Ten of these circuit boards a year join three shaft encoders to a controller's D-sub 9. The board hangs 5 mm below a metal plate on two M3 screws, 20 mm apart. Each encoder's lead ends in a six-pin plug at 2 mm pitch, whose socket is 13.9 mm wide and 7.6 mm deep. The D-sub is 30.8 mm wide and 9.6 mm deep, with its cable leaving on the side opposite the encoders'. The encoders draw 8 mA each at 5 V. People plug the cables in by hand, in a dry room.

The currents are tiny, so the connectors set the size. Three sockets of 13.9 mm, at 15 mm spacing, take 43.9 mm along one edge; the board is 46 mm long. The D-sub stands in the middle of the opposite edge.

Across the board, 7.6 mm of socket and 9.6 mm of D-sub leave a strip 18.8 mm wide in a 36 mm board. Both screws go through this strip, 10 mm either side of the middle, where their heads clear the connectors. Putting them between the two rows also supports the board against the push of a plug from either side.

The material is 1.6 mm FR4, etched and drilled by a board supplier. Socket pins get 0.75 mm holes and D-sub pins 1 mm, and two 3.2 mm holes take the D-sub's lugs, which carry the cable's pull. The corners have a 2 mm radius.

The model, in CadQuery:

```python
"""Feedback board. Joins the three encoders to the controller.

Drawn upside down: z = 0 faces the metal plate, and the connectors stand on the face at z = 1.6, which looks down in use.
"""

import cadquery as cq

BOARD = (48, 70, 1.6)
BOARD_R = 2
BOARD_HOLE = 3.2
FEEDBACK = (36, 46, BOARD[2])
FEEDBACK_HOLES = [(3.5, -10), (3.5, 10)]
PH = dict(pins=6, pitch=2, hole=0.75, pin=0.5, width=13.9, height=4.8, back=1.35, mouth=6.25, depth=4.8)  # JST S6B-PH-K
ENCODER_PORTS = [(0, -90), (-15, -90), (15, -90)]
DSUB_9 = dict(pins=9, lugs=25, body=30.8, shell=17)
DSUB_PITCH, DSUB_ROWS, DSUB_SET_BACK, DSUB_HOLE = 2.77, 2.84, 7.78, 1


def port(board, set_back, along, edge):
    """Where the middle of a socket's row of pins stands, with its mouth flush with that edge."""
    half = board[1] / 2 if edge % 180 == 0 else board[0] / 2
    return cq.Location((0, 0, 0), (0, 0, 1), edge) * cq.Location((along, set_back - half, board[2]))


def pin_row(kind):
    return [((i - (kind["pins"] - 1) / 2) * kind["pitch"], 0) for i in range(kind["pins"])]


def dsub_pins(kind):
    """Along the edge, in the two rows by turns."""
    return [((i - kind["pins"] // 2) * DSUB_PITCH / 2, -DSUB_ROWS * (i % 2)) for i in range(kind["pins"])]


def dsub_lugs(kind):
    return [(s * kind["lugs"] / 2, -DSUB_ROWS) for s in (-1, 1)]


SIGNAL_SOCKETS, SIGNAL_DSUB = [port(FEEDBACK, PH["mouth"], *p) for p in ENCODER_PORTS], port(FEEDBACK, DSUB_SET_BACK, 0, 90)


screws = FEEDBACK_HOLES
kind = PH
sockets = SIGNAL_SOCKETS
dsub = DSUB_9
dsub_port = SIGNAL_DSUB

rows = [(place, pin_row(kind), kind["hole"]) for place in sockets]
board = (
    cq.Workplane("XY")
    .box(*FEEDBACK, centered=(True, True, False))
    .edges("|Z")
    .fillet(BOARD_R)
    .faces(">Z")
    .workplane(origin=(0, 0, 0))
    .pushPoints(screws)
    .hole(BOARD_HOLE)
)
for place, pins, d in rows + [(dsub_port, dsub_pins(dsub), DSUB_HOLE), (dsub_port, dsub_lugs(dsub), BOARD_HOLE)]:
    points = [(place * cq.Location((x, y, 0))).toTuple()[0][:2] for x, y in pins]
    board = board.pushPoints(points).hole(d)

result = board
```
